Design the transverse member of a welded machine bed; 180 are needed a year. Datum: the chip auger's axis, on the centre line.

- Nine lengthwise beams, 70 wide, at 200 mm pitch from y -800 to 800; undersides at z 172.5, tops at 272. The tops are ground after welding.
- Side members: inner faces at y ±785, tops at z 152, undersides at z 2.
- Leg tops at z 2, from y ±645 outward.
- Wash pipes begin at y ±850, above the side members.
- The chip trough passes through: three lower faces of an octagon, 59.5 from the axis. The auger in it is 110 in diameter. Chips must not catch.

Members stand 601 mm apart. Each carries 8.5 kN of spread work, plus 9 kN of drilling thrust at mid-span.

All the interfaces lie in one plane, so a single 10 mm plate can hold them. Laser cutting S355 puts notches, ears and eye in one profile, and the bed then locates itself for welding.

The nine notches are 70.4 mm wide, 0.2 clear on each side. Ears reach to y ±845 and rest on the side members, 5 short of the wash pipes. The top edge is at z 247, out of the grinding wheel's way.

The eye follows the trough's three faces exactly, so there is no step for chips. It closes above the auger, and the lower edge drops to z -108 to leave 48.5 mm of steel beneath. That edge rises to z 2 at y ±640, 5 short of the legs, and runs on level with their tops.

At mid-span the moment is 8.5 x 1.57 / 8 + 9 x 1.57 / 4 = 5.2 kN m. Through eye and notch, I is 1.48 x 10⁷ mm⁴, which gives about 58 N/mm².

The part in FreeCAD (millimetres):

```python
"""Cross rib. Notched for the nine beams, with ears that lie on the side members; the auger passes through its eye, which is flush with the trough."""

import math
import FreeCAD as App
import Part
from FreeCAD import Vector

BED_TOP = 700
BED_SIDE = 885
SIDE_W = 100
SIDE_H = 150
SIDE_Z = 430
BED_INSIDE = BED_SIDE - SIDE_W
BEAM_W = 70
BEAM_CAP_T = 19.5
BEAM_WEB_H = 80
BEAM_PITCH = 200
BEAM_YS = [BEAM_PITCH * k for k in range(-4, 5)]
BEAM_Z = BED_TOP - BEAM_CAP_T - BEAM_WEB_H
RIB_T = 10
RIB_TOP = 675
RIB_BOTTOM = 320
LEG = 200
LEG_Y = 745
AUGER_Z = 428
PIPE_D = 127
PIPE_WALL = 4
TROUGH_R = PIPE_D / 2 - PIPE_WALL


def block(x0, x1, y0, y1, z0, z1):
    """A box between three pairs of faces."""
    return Part.makeBox(x1 - x0, y1 - y0, z1 - z0, Vector(x0, y0, z0))


def prism(points, depth):
    """A polygon of (y, z) points, extruded along x."""
    corners = [Vector(0, y, z) for y, z in points]
    return Part.Face(Part.makePolygon(corners + corners[:1])).extrude(Vector(depth, 0, 0))


def mirrored(half):
    """A polygon that is symmetric about its second axis."""
    return [*half, *[(-y, z) for y, z in reversed(half)]]


def trough():
    """One half of the trough, from its floor up: three faces of an octagon about the auger."""
    flat = TROUGH_R * math.tan(math.radians(22.5))
    return [(flat, -TROUGH_R), (TROUGH_R, -flat)]


notch, ledge, reach = BEAM_W / 2 + 0.2, SIDE_Z + SIDE_H - AUGER_Z, BEAM_YS[-1] + BEAM_W / 2 + RIB_T
rib = prism(mirrored([(250, RIB_BOTTOM - AUGER_Z), (LEG_Y - LEG / 2 - 5, SIDE_Z - AUGER_Z), (BED_INSIDE, SIDE_Z - AUGER_Z),
                      (BED_INSIDE, ledge), (reach, ledge), (reach, RIB_TOP - AUGER_Z)]), RIB_T)
for y in BEAM_YS:
    rib = rib.cut(block(0, RIB_T, y - notch, y + notch, BEAM_Z - AUGER_Z, BED_TOP - AUGER_Z))

eye = prism(mirrored([*trough(), (TROUGH_R, TROUGH_R)]), RIB_T)
upper_corners = [e for e in eye.Edges
                 if abs(e.CenterOfMass.y) > TROUGH_R - 0.01 and e.CenterOfMass.z > TROUGH_R - 0.01]
eye = eye.makeFillet(TROUGH_R - 10, upper_corners)

result = rib.cut(eye).removeSplitter()
Part.show(result)
```
